Lower half of a clockwork motor's case in a toy that floods; 100,000 a year. All shafts lie in z = 0.

- Shafts: 2 mm along y at x = 0, from y = 1.8 aft and out through the rear; 2 mm along y at x = 10, from y = 4.2 to 15.2; 3 mm along x at y = 0, out at both sides.
- On the first: gears and ratchet up to 15.8 mm across, ending at y = 18.4, then a 6 mm core that runs on into a fixed spring barrel of 18.3 mm from y = 19.75 to 29.55. Two lugs, 2.4 x 2 mm at x = ±6, keep the barrel from turning.
- On the second: a 13.2 mm wheel. On the third: a 9.3 mm pinion, its hub from x = -8.6 to -3.4.
- Below: belly saddles at y = 3 and 20, the floor at z = -11.8, and posts up to z = -1.7 at (±5, -9.2) and (±5, 33.7).
- Above: a matching half with two 2 mm pegs, at (-5, -9.2) and (5, 33.7). Two 2.3 mm screws, at (5, -9.2) and (-5, 33.7), clamp both halves to the posts.
- Beside: the arms, pressed on the 3 mm shaft. Their sleeves begin at x = ±11.9. Their 8 mm hubs turn in 8.4 mm seats of the belly, which bear them from below at x = ±18.4 to ±20.4 and from above at ±20.4 to ±21.8.
- Loads: 136 N down through the case; 70 N on an arm, 44.5 mm out.

Everything that turns is laid in from above, so every seat is a half-round open at z = 0, and the piece leaves its mould without side cores. It is injection moulded in ABS.

The seats are 0.15 mm larger than their shafts. Those of the 3 mm shaft reach out to x = ±11.6, beyond the round wall, and steady it close to the arms. A loaded arm's hub sinks 0.2 mm onto the belly's seat well before 70 N is reached, so the full load bends the shaft over 44.5 - 20.4 = 24.1 mm and not more. Inner walls divide the case into rooms. One carries the front end of the main shaft at y = 1.8, and another parts the ratchet from the spring.

The round wall is 1 mm thick at 9.2 mm radius, close round the barrel. It rests on the belly's saddles, which take the 136 N. Notches in the 1.3 mm rear wall hold the barrel's lugs. Four 4 mm holes below let the rooms drain. Three lie at x = 0. There the front one would cut 0.6 mm into the foot of the inner wall beside it, and the pocket under that wall would lock the piece in its mould. So it lies at x = 1, where it clears the wall by over 0.4 mm and still spans the lowest line of the floor. Four ears, 1.7 mm thick, sit on the posts for two pegs and two screws.

CAD program (CadQuery, mm):

```python
"""Case bottom."""

import math
import cadquery as cq

DRAFT = 1
RIB_DRAFT = 0.5
PLAY = 0.1
SCREW_HOLE_D = 2.6
PEG_D = 2
SLEEVE_X = 11.9
MODULE = 0.5
MAIN_Z = 28
FIRST_PINION_Z = 12
LAY_X = MODULE * (MAIN_Z + FIRST_PINION_Z) / 2
SHAFT_D = 2
CROSS_SHAFT_D = 3
LEAD_IN = 0.3
SEAT_PLAY = 0.15
END_PLAY = 0.2
BRIDGE_Y, BRIDGE_T, BRIDGE_X = 1.8, 1.6, -2.6
MAIN_Y, MAIN_W = 9.8, 4
CUP_FLOOR = 1.2
PAWL_W = 3.2
PAWL_Y = MAIN_Y + MAIN_W + CUP_FLOOR + PLAY
CORE_D = 6
ROOM_R, CASE_WALL, CASE_END, CASE_FRONT = 9.2, 1, 1.3, -6.5
LOBE_R, LOBE_WALL = 7, 1.2
LOBE_FRONT, LOBE_REAR, LOBE_WALLS_X = 4.4, MAIN_Y + MAIN_W + LOBE_WALL, (7.5, 8.2)  # its two end walls reach in close to the gears on the first shaft
CROSS_SEAT_D, CROSS_SEAT_X = 6, SLEEVE_X - 0.3
SPRING_WALL_Y, CORE_PASS_D = PAWL_Y + PAWL_W + 0.3, CORE_D + 0.8
STRIP_W = 8.5
BARREL_FLOOR = 1
LUG_X, LUG_W, LUG_H = 6, 2.4, 2
BARREL_Y = SPRING_WALL_Y + CASE_WALL + 0.15
BARREL_DEEP = STRIP_W + 3 * PLAY
CASE_REAR = BARREL_Y + BARREL_DEEP + BARREL_FLOOR + 0.15 + CASE_END
CASE_DRAINS = [(1, -1.5), (0, 7), (0, 14.5), (0, 24)]  # the front one keeps clear of the inner wall at BRIDGE_X
CASE_DRAIN_D = 4
EAR_X = 5
EAR_OUT = 2.7
EAR_D = 5.4
EAR_T = 1.7
CASE_PEGS = [(-EAR_X, CASE_FRONT - EAR_OUT), (EAR_X, CASE_REAR + EAR_OUT)]
CASE_SCREWS = [(-x, y) for x, y in CASE_PEGS]
EARS = CASE_PEGS + CASE_SCREWS
LAY_PIN_L = 11


def slope(degrees):
    return math.tan(math.radians(degrees))


def rod(start, way, d, length):
    return cq.Workplane(cq.Plane(origin=start, normal=way)).circle(d / 2).extrude(length)


def slab(x0, x1, y0, y1, height, draft):
    """A block of these sizes at z = 0, which shrinks with the draft toward its top."""
    return (
        cq.Workplane("XY", origin=((x0 + x1) / 2, (y0 + y1) / 2, 0))
        .rect(x1 - x0, y1 - y0)
        .extrude(height, taper=draft)
    )


def rib(x0, x1, y0, y1, height):
    """An inner wall of these sizes at z = 0, which grows thicker toward the dome."""
    grow = 2 * height * slope(RIB_DRAFT)
    top = cq.Plane(origin=((x0 + x1) / 2, (y0 + y1) / 2, height), xDir=(1, 0, 0), normal=(0, 0, -1))
    return cq.Workplane(top).rect(x1 - x0 + grow, y1 - y0 + grow).extrude(height, taper=RIB_DRAFT)


def case_tube(wall):
    """The round part of the case, along the arbor; with no wall, its room."""
    return rod((0, CASE_FRONT, 0), (0, 1, 0), 2 * (ROOM_R + wall), CASE_REAR - CASE_FRONT)


def case_lobe(wall, end):
    """The lobe round the second shaft's wheel, less end at its front and its rear; with no wall, its room."""
    big, small = ROOM_R + wall - 0.05, LOBE_R + wall
    angle = math.acos((big - small) / LAY_X)
    ax, az = big * math.cos(angle), big * math.sin(angle)
    bx, bz = LAY_X + small * math.cos(angle), small * math.sin(angle)
    return (
        cq.Workplane("XZ")
        .moveTo(bx, bz)
        .lineTo(ax, az)
        .lineTo(ax, -az)
        .lineTo(bx, -bz)
        .threePointArc((LAY_X + small, 0), (bx, bz))
        .close()
        .extrude(-CASE_REAR)
        .intersect(slab(-15, 25, LOBE_FRONT + end, LOBE_REAR - end, 12, RIB_DRAFT * 1.5))
    )


def case_seats():
    """The half-round seats that pass through the outer wall."""
    wall_y = CASE_REAR - CASE_END - 0.5
    return [
        rod((-60, 0, 0), (1, 0, 0), CROSS_SHAFT_D + SEAT_PLAY, 120),
        rod((0, wall_y, 0), (0, 1, 0), SHAFT_D + SEAT_PLAY, 40),
        rod((LAY_X, LOBE_FRONT - 2 * END_PLAY, 0), (0, 1, 0), SHAFT_D + SEAT_PLAY, LAY_PIN_L + 4 * END_PLAY),
    ]


def lug_notches():
    half, y = LUG_W / 2 + PLAY / 2, CASE_REAR - CASE_END
    return [slab(x - half, x + half, y - 0.5, CASE_REAR + PLAY, LUG_H / 2 + PLAY / 2, DRAFT) for x in (LUG_X, -LUG_X)]


def case_half():
    """Half of the case, dome up."""
    high, wide = ROOM_R + CASE_WALL + 1, (-15, 25)

    room = case_tube(0).intersect(
        slab(*wide, CASE_FRONT + CASE_END, CASE_REAR - CASE_END, high, RIB_DRAFT * 1.5)
    )
    for x, y in zip(LOBE_WALLS_X, (LOBE_FRONT, LOBE_REAR - LOBE_WALL)):
        room = room.cut(rib(x, wide[1], y, y + LOBE_WALL, high))
    room = (
        room.union(case_lobe(0, LOBE_WALL))
        .cut(rib(*wide, SPRING_WALL_Y, SPRING_WALL_Y + CASE_WALL, high))
        .cut(rib(BRIDGE_X, wide[1], BRIDGE_Y, BRIDGE_Y + BRIDGE_T, high))
        .cut(rib(BRIDGE_X, BRIDGE_X + CASE_WALL, CASE_FRONT, BRIDGE_Y + 0.5, high))
    )

    ears = (
        cq.Workplane("XY")
        .pushPoints([(x, y - math.copysign(1, y)) for x, y in EARS])
        .slot2D(2 + EAR_D, EAR_D, 90)
        .extrude(EAR_T)
    )
    screw_holes = cq.Workplane("XY").pushPoints(CASE_SCREWS).circle(SCREW_HOLE_D / 2).extrude(EAR_T)
    half = (
        case_tube(CASE_WALL)
        .union(rod((-CROSS_SEAT_X, 0, 0), (1, 0, 0), CROSS_SEAT_D, 2 * CROSS_SEAT_X))
        .intersect(slab(*wide, CASE_FRONT, CASE_REAR, high, RIB_DRAFT * 1.5))
        .union(case_lobe(CASE_WALL, 0))
        .union(ears)
        .cut(room)
        .cut(screw_holes)
    )
    for tool in case_seats() + lug_notches():
        half = half.cut(tool)
    for y, d in ((BRIDGE_Y, SHAFT_D + SEAT_PLAY), (SPRING_WALL_Y, CORE_PASS_D)):
        half = half.cut(rod((0, y - 0.2, 0), (0, 1, 0), d, BRIDGE_T + 0.5))
    return half


bottom = (
    case_half()
    .mirror("XY")
    .copyWorkplane(cq.Workplane("XY"))
    .pushPoints(CASE_PEGS)
    .cskHole(PEG_D - 0.04, PEG_D - 0.04 + 2 * LEAD_IN, 90)
)

# the drains in the bottom
for x, y in CASE_DRAINS:
    drain = cq.Solid.makeCone(
        CASE_DRAIN_D / 2 + 7 * slope(DRAFT),
        CASE_DRAIN_D / 2,
        7,
        cq.Vector(x, y, -(ROOM_R - 4)),
        cq.Vector(0, 0, -1),
    )
    bottom = bottom.cut(cq.Workplane(obj=drain))

result = bottom
```
